Two of these per cart, 60 a year, hold a plastic top cover to the deck, one at each side wall, and each must take 100 N up or down when somebody leans on the cover or pulls at it. Measured from the deck's top face and the foot of the cover's inner wall, which leans inward by 1.5°, the deck offers two M4 threads 26 mm in from the wall and 44 mm apart, and the cover is held by an M6 screw 40 mm up and an M4 screw 16 mm up, 24 mm to either side of the bracket's middle, in mirrored order on the cart's two sides. The cover goes on last, so nobody can reach behind the wall with a spanner.

An angle of 3 mm steel, laser-cut and folded once, does this job. The foot is 36 mm long, the upright leg 52 mm high, and both are 70 mm wide. The leg leans in by 1.5°, so it lies flat against the cover's wall and the screws do not bend the plastic.

Because the inside is out of reach, the leg has holes for self-clinching nuts: 8.7 mm for M6 and 5.4 mm for M4. Each size is cut on both sides of the middle, so one part serves left and right, and two of the four holes stay empty.

Pulled up with 100 N, the foot bends most at its screw row: 100 × 26 / ((70 − 9) × 3²/6) = 28 MPa, which mild steel carries easily.

The model, in FreeCAD:

```python
"""Cap bracket."""

import math
import FreeCAD as App
import Part
from FreeCAD import Vector

CLEAR = {2: 2.4, 3: 3.4, 4: 4.5, 5: 5.5, 6: 6.6, 8: 9, 12: 13}  # ISO 273
CLINCH = {4: (5.4, 7.9, 2), 6: (8.7, 11, 4)}  # self-clinching nuts: hole, body, height
UP = Vector(0, 0, 1)
SIDES = (-1, 1)
DECK_Z = 856
DECK_T = 5
SHEET_R = 3
CAP_DRAFT = 1.5
CAP_SCREWS = ((371, 901, 6), (419, 877, 4))  # y, z, thread
BRACKET_T, BRACKET_FOOT, BRACKET_H, BRACKET_W, BRACKET_HOLE = 3, 36, 52, 70, 26


def drill(place, way, d):
    """A cutter through the sheet at a place on the face whose outward normal is way."""
    return Part.makeCylinder(d / 2, 3 * BRACKET_T, place + way * BRACKET_T, -way)


def folded(draft, t, r):
    """The section of the bent sheet, with r inside the bend."""
    y = -BRACKET_W / 2
    lean = math.radians(draft)
    half = (math.pi / 2 - lean) / 2
    out = Vector(math.cos(lean), 0, math.sin(lean))
    middle = Vector(math.cos(half), 0, -math.sin(half))
    centre = Vector(-(r + t) / math.tan(half), y, r + t)

    heel = Vector(-BRACKET_FOOT, y, 0)
    heel_top = heel + UP * t
    tip = Vector(-BRACKET_H * math.tan(lean), y, BRACKET_H)
    tip_back = tip - out * t
    outer = [centre + way * (r + t) for way in (-UP, middle, out)]
    inner = [centre + way * r for way in (out, middle, -UP)]

    return Part.Face(Part.Wire([
        Part.LineSegment(heel, outer[0]).toShape(),
        Part.Arc(*outer).toShape(),
        Part.LineSegment(outer[2], tip).toShape(),
        Part.LineSegment(tip, tip_back).toShape(),
        Part.LineSegment(tip_back, inner[0]).toShape(),
        Part.Arc(*inner).toShape(),
        Part.LineSegment(inner[2], heel_top).toShape(),
        Part.LineSegment(heel_top, heel).toShape(),
    ]))


BRACKET_Y = (CAP_SCREWS[0][0] + CAP_SCREWS[1][0]) / 2


def on_wall(draft, z, across):
    """A place on the leaning face of a bracket, z above its foot."""
    return Vector(-z * math.tan(math.radians(draft)), across, z)


CAP_FEET = [Vector(-BRACKET_HOLE, s * 22, BRACKET_T) for s in SIDES]
WALL_OUT = Vector(math.cos(math.radians(CAP_DRAFT)), 0, math.sin(math.radians(CAP_DRAFT)))

bracket = folded(CAP_DRAFT, BRACKET_T, SHEET_R).extrude(Vector(0, BRACKET_W, 0))
holes = [drill(p, UP, CLEAR[4]) for p in CAP_FEET]
for y, z, d in CAP_SCREWS:
    for s in SIDES:
        place = on_wall(CAP_DRAFT, z - DECK_Z - DECK_T, s * (y - BRACKET_Y))
        holes.append(drill(place, WALL_OUT, CLINCH[d][0]))

result = bracket.cut(holes)
Part.show(result)
```
